Two upright posts a cabinet, 2,000 a year, border the side windows of a clear dry cabinet at the rear and close the open ends of the hollow trims that run along the sides. Each stands on the outer face of a 5 mm acrylic side panel, in a space 22 mm wide between the trims' ends and the rear frame, and may stand out 8 mm, level with that frame. With heights from the chamber's floor, the lower trim begins at −4 mm and the upper one ends at 504.5 mm, both 7 mm deep; the panel has 3 mm holes on a line 10 mm behind the trims' ends, at 166, 266, 366 and 490 mm, through which M2.5 screws reach 5 mm beyond its outer face.

A plain bar is enough to border the window and close the trims, so the post is sawn from ABS strip and drilled; it needs no mould. ABS can also be solvent-cemented to the acrylic panel.

The strip is 20 × 8 mm. The 8 mm brings it level with the rear frame and closes the hollow of the 7 mm deep trims. The length of 508.5 mm runs from the bottom of the lower trim to the top of the upper one, so neither end shows a step.

Four M2.5 threads sit in blind holes 5.7 mm deep. The screws come from inside the chamber and enter 5 mm, about 11 turns, with 0.7 mm to spare. The 2.3 mm of plastic left beyond the holes keeps the outer face closed and easy to wipe. The holes lie on the middle of the width, so the same part, turned round, fits the other side.

The part in build123d (millimetres):

```python
"""Post, with z up from its lower end, 4 mm below the chamber's floor, and x outward from the side panel.

The heights among the constants count from the ground under the cabinet, where the chamber's floor is at 140.
"""

from build123d import *

FRAME_W = 312
SIDE_X = FRAME_W / 2
PANEL_T, PANEL_X = 5, 143
OUTER_X = PANEL_X + PANEL_T
CEILING_Z = 637
TRIM_WALL = 2.5
TRIM_Z = 136
POST_W = 20
POST_SCREW_ZS = (306, 406, 506, 630)
TRIM_TOP = CEILING_Z + PANEL_T + TRIM_WALL
POST_T, POST_THREAD, POST_TAP = SIDE_X - OUTER_X, 2.5, 5.7

with BuildPart() as post:
    Box(POST_T, POST_W, TRIM_TOP - TRIM_Z, align=(Align.MIN, Align.CENTER, Align.MIN))
    with BuildSketch(Plane.YZ), Locations(*[(0, z - TRIM_Z) for z in POST_SCREW_ZS]):
        Circle(POST_THREAD / 2)
    extrude(amount=POST_TAP, mode=Mode.SUBTRACT)

result = post.part
```
